In a small wheel drive, this piece takes the motor's motion and passes it on more slowly; there are two drives in each robot, so 200,000 a year. It turns on a fixed 2 mm steel pin between two 5 mm bosses 8.5 mm apart. Taking the lower boss as height 0, the motor's 12-tooth pinion sits 10 mm away and reaches from -0.1 to 4.0, and the next wheel, with 34 teeth, sits 12 mm away from 4.8 to 8.3; both have module 0.5 and a 20 degree pressure angle, small pinions shifted out by 0.3 module and wheels in by as much, and the motor stalls at 9 mN m and runs at 5,300 rpm.

The centre distances settle the teeth: 2 x 10 / 0.5 - 12 = 28 for the wheel and 2 x 12 / 0.5 - 34 = 14 for the pinion. I mould both in one shot of acetal, which runs on steel with little grease and needs no joint between them.

At stall the piece carries 9 x 28/12 = 21 mN m, so a pinion tooth sees 21 / 3.5 = 6 N. Over a 3.5 mm face that is about 9 MPa, far from acetal's limit.

The wheel is 3.5 mm wide, the pinion 4.6 mm, together 8.1 mm, which leaves 0.4 mm of end play. The bore is 2.12 mm. A ring pocket 1.6 mm deep in the wheel's back evens out the wall, so that the teeth shrink round. Three spokes cross it, and one takes the gate at a radius of 3.7 mm, outside the boss, where its stub rubs on nothing.

CAD program (build123d, mm):

```python
"""First gear. z = 0 is the wheel's back, 0.2 above the lower boss when the end play is shared evenly."""

import math
from build123d import *

DRAFT = 1.0
LEAD_IN = 0.3
FIRST_GEAR = ((0.5, 28), (0.5, 14))
SHIFT, BACKLASH = 0.3, 0.1
GEAR_FACE = 3.5
GEAR_L = 8.1
GEAR_PIN_D = 2
WEB_POCKET = 1.6
SPOKE_W = 1.6


def toward(start, length, angle):
    return start[0] + length * math.cos(math.radians(angle)), start[1] + length * math.sin(math.radians(angle))


def tan(angle):
    return math.tan(math.radians(angle))


def slab(x0, x1, y0, y1, corner=0.0):
    """A rectangle between its edges."""
    with BuildSketch() as sketch:
        with Locations(((x0 + x1) / 2, (y0 + y1) / 2)):
            RectangleRounded(abs(x1 - x0), abs(y1 - y0), corner) if corner else Rectangle(abs(x1 - x0), abs(y1 - y0))
    return sketch.sketch


def figure(points):
    """A polygon; a third number rounds that corner."""
    with BuildSketch() as sketch:
        Polygon(*[p[:2] for p in points], align=None)
        for x, y, radius in (p for p in points if len(p) > 2):
            fillet(sketch.vertices().sort_by_distance((x, y, 0))[0], radius)
    return sketch.sketch


def pull(outline, z0, z1, draft=0.0, mode=Mode.ADD, plane=Plane.XY, places=((0, 0),), angles=(0,), blend=0.0):
    """Extrudes an outline from z0 to z1, at each place and angle; it narrows toward z1 by its draft, and blend rounds the edges there."""
    solid = extrude(outline, abs(z1 - z0), dir=(0, 0, 1), mode=Mode.PRIVATE).solid()
    if draft:
        solid = solid.draft(solid.faces().sort_by(Axis.Z)[1:-1], Plane.XY, draft)
    if blend:
        solid = solid.fillet(blend, solid.edges().group_by(Axis.Z)[-1])
    solid = solid if z1 > z0 else solid.mirror(Plane.XY)
    add([plane.location * Pos(*at, z0) * Rot(0, 0, angle) * solid for at in places for angle in angles], mode=mode)


def turn(profile, places=((0, 0),), mode=Mode.ADD, plane=Plane.XY):
    """Revolves a profile of (radius, height) about each place."""
    solid = revolve(Plane.XZ * figure(profile), Axis.Z, mode=Mode.PRIVATE)
    add([plane.location * Pos(*at) * solid for at in places], mode=mode)


def holes(places, d, z0, z1, draft=0.0, lead=LEAD_IN, plane=Plane.XY, mode=Mode.SUBTRACT, blend=0.0):
    """Holes from their mouth at z0, which has a lead-in, to z1; blend rounds the corner of their floor."""
    mouth = [(d / 2 + lead, z0), (d / 2, z0 + math.copysign(lead, z1 - z0))] if lead else [(d / 2, z0)]
    corner = (d / 2 - abs(z1 - z0) * tan(draft), z1)
    turn([(0, z0), *mouth, (*corner, blend) if blend else corner, (0, z1)], places, mode, plane)


def teeth(gear):
    """Involute teeth, the first on +x."""
    module, count = gear
    shift, pitch = SHIFT if count < 17 else -SHIFT, module * count / 2
    base, root, tip = pitch * math.cos(math.radians(20)), pitch + (shift - 1.25) * module, pitch + (shift + (0.85 if count < 17 else 1)) * module
    involute = lambda r: math.sqrt(max((r / base) ** 2 - 1, 0)) - math.acos(min(base / r, 1))
    half = lambda r: math.degrees((module * (math.pi / 2 + 2 * shift * tan(20)) - BACKLASH / 2) / (2 * pitch) + involute(pitch) - involute(r))
    start = max(root, base)
    flank = [start, (start + tip) / 2, tip]
    spot = lambda r, way, k: toward((0, 0), r, k * 360 / count + way * half(r))
    edges = []
    for k in range(count):
        rising, falling = [spot(r, -1, k) for r in flank], [spot(r, 1, k) for r in flank[::-1]]
        gap = [falling[-1], *([spot(root, 1, k), spot(root, -1, k + 1)] if root < start else []), spot(start, -1, k + 1)]
        edges += [Edge.make_three_point_arc(*rising), Edge.make_line(rising[-1], falling[0]), Edge.make_three_point_arc(*falling), *map(Edge.make_line, gap, gap[1:])]
    return Face(Wire(edges))


def spokes(hub, rim, floor, back):
    """Three ribs across the pocket in a gear's back."""
    pull(slab(hub, rim, -SPOKE_W / 2, SPOKE_W / 2), floor, back, DRAFT, angles=(0, 120, 240))


gears = FIRST_GEAR

wheel, pinion = gears
with BuildPart() as gear:
    pull(teeth(wheel), 0, GEAR_FACE)
    pull(teeth(pinion), GEAR_FACE, GEAR_L)
    turn([(2.6, 0), (wheel[0] * (wheel[1] / 2 - 4.2), 0), (wheel[0] * (wheel[1] / 2 - 4.6), WEB_POCKET), (2.8, WEB_POCKET)], mode=Mode.SUBTRACT)
    spokes(2, wheel[0] * (wheel[1] / 2 - 3.5), WEB_POCKET, 0)
    holes([(0, 0)], GEAR_PIN_D + 0.12, 0, GEAR_L)

result = gear.part
```
